A weatherproof camera head for an outdoor robot needs its middle body, 150 a year, open at both sides. With x forward, y across and z up from the crossing of pan and tilt axes, gasketed side plates close it at y = ±66.5. They use M4 screws at (x, z) = (54, −70), (−85, −93), (−85, 2), (−22, 66), (27, 66) and (72, 0), and 4 mm dowels at (−73, 16) and (54, −93). The pan unit stands inside on the floor at z = −96, with a 66 mm spigot on the pan axis and M5 screws at x = ±36, y = −30 and 20. A motor's lower end reaches (−87, −86) and (−46, −95.4). A 2 mm circuit-board shelf, x = −44.5 to 51, slides in sideways at z = 50. A push-in vent for an 11 mm hole in a 4 mm wall goes in the floor at x = −68. The head weighs 10 kg.

Screws, dowels and shelf all run straight across the head, so one section serves its whole width. That makes it a sawn length of 6063-T6 extrusion, 133 mm long. A year's need is only some 20 m of profile, so one order lasts; in return there are no seams to weld, and only the two ends need gaskets. The pan unit and the heads of its screws are set on flange sealant.

The wall is 4 mm all round. Six round ports inside it are tapped M4 at each end, and two more are reamed for dowels. Two ribs with grooves take the shelf's edges, with 0.3 mm of play over its thickness.

The motor sets the rear corner: it clears the back wall by about 1 mm and the floor by less. An extrusion of this size may be out by 1 mm, so all holes are set out from the inner faces of these two walls. The front is a barrel of 78 mm radius.

After sawing, both ends are faced for the gaskets. The floor gets a 66.2 mm hole for the spigot, four 5.5 mm screw holes and the vent's hole. Powder coating follows, with the threads, the dowel holes, the shelf's grooves and the spigot's hole plugged: a coat of 0.1 mm would use up the spigot's play and leave the shelf 0.1 mm, less than an extruded groove may be out.

CAD program (build123d, mm):

```python
"""Head shell. A length of extrusion."""

from math import sqrt
from build123d import *

UP = (0, 0, 1)
DOWN = (0, 0, -1)
SIDES = (1, -1)
HANGING = (Align.CENTER, Align.CENTER, Align.MAX)
PITCH = {2: 0.4, 3: 0.5, 4: 0.7, 5: 0.8, 6: 1.0}
CLEAR = {2: 2.4, 3: 3.4, 4: 4.5, 5: 5.5, 6: 6.6}  # ISO 273, medium
SIDE_PIN = 4
VENT_HOLE = 11
THIN = 2
HEAD_Y, SIDE_T, HEAD_WALL, BARREL_R = 76, 8, 4, 78
HEAD_FRONT, HEAD_REAR, HEAD_TOP, HEAD_FLOOR = 60, -92, 74, -100
HEAD_ROOF = [(-20, HEAD_TOP), (-72, 38), (-80, 16), (HEAD_REAR, 6)]
HEAD_PORTS = [(54, -70), (-85, -93), (-85, 2), (-22, 66), (27, 66), (72, 0)]
HEAD_PINS = [(-73, 16), (54, -93)]
HEAD_IN = HEAD_Y - SIDE_T
HEAD_GAP = 1.5
PAN_SPIGOT = 66
SHELF_Z = 50
SHELF_X = (-44.5, 51)
SHELF_GRIP = 3


def at(point, way=UP, x=None):
    """A place whose z points along way: out of the work, for a hole or a screw."""
    return Plane(point, x_dir=x, z_dir=way).location


def sunk(places, depth):
    return [p * Pos(0, 0, -depth) for p in places]


FLOOR_HOLES = [at((s * 36, y, HEAD_FLOOR), DOWN) for s in SIDES for y in (-30, 20)]
HEAD_VENT = at((-68, 0, HEAD_FLOOR), DOWN)


def head_ports(side, ports=HEAD_PORTS):
    return [at((x, side * HEAD_Y, z), (0, side, 0)) for x, z in ports]


def drill(places, d, depth):
    with Locations(places):
        Cylinder(d / 2, depth, align=HANGING, mode=Mode.SUBTRACT)


def tap(places, m, depth):
    """Blind threads, with the core hole three pitches deeper."""
    drill(places, m, depth)
    drill(places, m - PITCH[m], depth + 3 * PITCH[m])


def pin_seats(places, d, depth):
    """Blind reamed holes, drilled 1 deeper."""
    drill(places, d, depth)
    drill(places, d - 0.2, depth + 1)


def head_section(y, hollow=False):
    """The housing's outline in the plane at y: a barrel in front, a box below and behind. Hollow, it has its ports and the shelf's two ribs."""
    crease, brow = (HEAD_FRONT, -sqrt(BARREL_R**2 - HEAD_FRONT**2)), (sqrt(BARREL_R**2 - HEAD_TOP**2), HEAD_TOP)
    with BuildSketch(Plane.XZ.offset(-y)) as section:
        with BuildLine():
            Polyline(brow, *HEAD_ROOF, (HEAD_REAR, HEAD_FLOOR), (HEAD_FRONT, HEAD_FLOOR), crease)
            ThreePointArc(crease, (BARREL_R, 0), brow)
        make_face()
        fillet(section.vertices(), 6.5)
        if hollow:
            outside = section.sketch_local
            offset(amount=-HEAD_WALL, mode=Mode.SUBTRACT)
            with Locations(HEAD_PORTS + HEAD_PINS):
                Circle(5)
            with Locations([(x - s * (6 - SHELF_GRIP), SHELF_Z + THIN / 2) for x, s in zip(SHELF_X, SIDES)]):
                Rectangle(12, 7)
            add(outside, mode=Mode.INTERSECT)
    return section.sketch


def head_profile(y):
    """The extruded section, with the grooves that the board's shelf slides in."""
    plane = Plane.XZ.offset(-y)
    with BuildSketch(plane) as profile:
        add(plane.to_local_coords(head_section(y, hollow=True)))
        with Locations((sum(SHELF_X) / 2, SHELF_Z + THIN / 2)):
            Rectangle(SHELF_X[1] - SHELF_X[0] + 0.8, THIN + 0.3, mode=Mode.SUBTRACT)
    return profile.sketch


half = HEAD_IN - HEAD_GAP
with BuildPart() as shell:
    extrude(head_profile(half), 2 * half)
    tap(sunk(head_ports(1) + head_ports(-1), SIDE_T + HEAD_GAP), 4, 10)
    drill([at((0, 0, HEAD_FLOOR), DOWN)], PAN_SPIGOT + 0.2, HEAD_WALL)
    drill(FLOOR_HOLES, CLEAR[5], HEAD_WALL)
    drill([HEAD_VENT], VENT_HOLE, HEAD_WALL)
    pin_seats(sunk(head_ports(1, HEAD_PINS) + head_ports(-1, HEAD_PINS), SIDE_T + HEAD_GAP), SIDE_PIN, 7)

result = shell.part
```
